Wanted: one of two springs that open the root hinge of a spacecraft boom. Either must be able to do it alone.

- Swing: 135°. Folding turns the cap clockwise, seen from the cap's end, and must wind the coil tighter.
- Torque: at least 0.45 N m with the hinge open.
- From the fork's cheek to the cap: 51 mm. Cheek 6 mm thick, cap 5 mm.
- Anchors: 3.8 mm holes parallel to the pivot, 26.9 mm from its axis in the cheek and 16.6 mm in the cap. The cap can be set in 12° steps.
- A 25 mm sleeve runs through the coil, which must not grip it.
- Behind the cheek a hub of 20 mm radius turns.
- Stored folded for months, then 30 g at launch; neither end may shake out.
- Non-magnetic, -60 °C; two a year.

Folding turns the cap clockwise, so a left-hand coil winds tighter. Flat wire on edge gives the most torque in this length: 3.2 mm radially by 1.5 mm along the pivot, 22.8 working turns at 32 mm mean diameter, in beryllium copper, coiled and then aged.

The rate is 128,000 x 1.5 x 3.2³ / (12 x 2,288) = 229 N mm/rad, or 4.0 per degree. Wound 126° at the open end, it gives 0.50 N m; folded, at 261°, 1.04 N m. The stress is then about 435 MPa, against a yield near 1,100 MPa, so it should not set. The folded coil's bore is still 28.3 mm, clear of the sleeve.

A straight arm carries one leg out to the cheek's hole, beyond the hub. The coil takes 42 mm and two 4.5 mm bends the rest. Pressed solid, and using up the room of one bend, it can shift by 42 - 22.8 x 1.5 + 4.5 = 12 mm, so the legs are 14 mm long and stay in their holes.

The model, in build123d:

```python
"""Left-hand root spring, drawn as fitted with the hinge open, already wound by 126 degrees.

Before it is fitted, its cap leg stands 126 degrees anticlockwise of the place drawn, seen from the cap's end.
z = 0 is the outer face of the fork's cheek; the cap lies toward -z."""

from math import atan2, degrees, hypot, sqrt
from build123d import *

COIL_R, COIL_RISE, LEG_BEND, LEG_L, FORK_LEG = 16, 42, 4.5, 14, (-25.5, -8.5)
LEG_LEAD = degrees(atan2(LEG_BEND, COIL_R))
SPRING_ARM = sqrt(hypot(*FORK_LEG) ** 2 - COIL_R**2)
COIL_START = degrees(atan2(-FORK_LEG[1], -FORK_LEG[0]) + atan2(SPRING_ARM, COIL_R))   # where the arm meets the coil, from -x
ROOT_SPRING = dict(thickness=1.5, width=3.2, turns=23, preload=126, hole=3.8)   # preload: degrees wound with the hinge open; hole: diameter of the anchors


def coil_angle(spring):
    return 360 * spring["turns"] - COIL_START - LEG_LEAD


spring = ROOT_SPRING
hand = -1

coil = Edge.make_helix(COIL_RISE * 360 / coil_angle(spring), COIL_RISE, COIL_R, (0, 0, LEG_BEND)).rotate(Axis.Z, 180 + COIL_START)
with BuildPart() as part:
    with BuildLine() as path:
        add(coil)
        arm = Line(coil @ 0, coil @ 0 + (Vector(*FORK_LEG, LEG_BEND) - coil @ 0) * (1 - LEG_BEND / SPRING_ARM))
        for start, heading, out in ((arm @ 1, arm % 1, Vector(0, 0, -1)), (coil @ 1, coil % 1, Vector(0, 0, 1))):
            flat = Vector(heading.X, heading.Y).normalized()
            knee = start + (flat * (1 - abs(heading.Z)) + out * heading.dot(flat)) * LEG_BEND
            TangentArc(start, knee, tangent=heading)
            Line(knee, knee + out * LEG_L)
    with BuildSketch(Plane((*FORK_LEG, -LEG_L), x_dir=arm % 1, z_dir=(0, 0, 1))):
        Rectangle(spring["thickness"], spring["width"])
    sweep(path=path.wire(), is_frenet=True)
    if hand < 0:
        mirror(about=Plane.XY, mode=Mode.REPLACE)

result = part.part
```
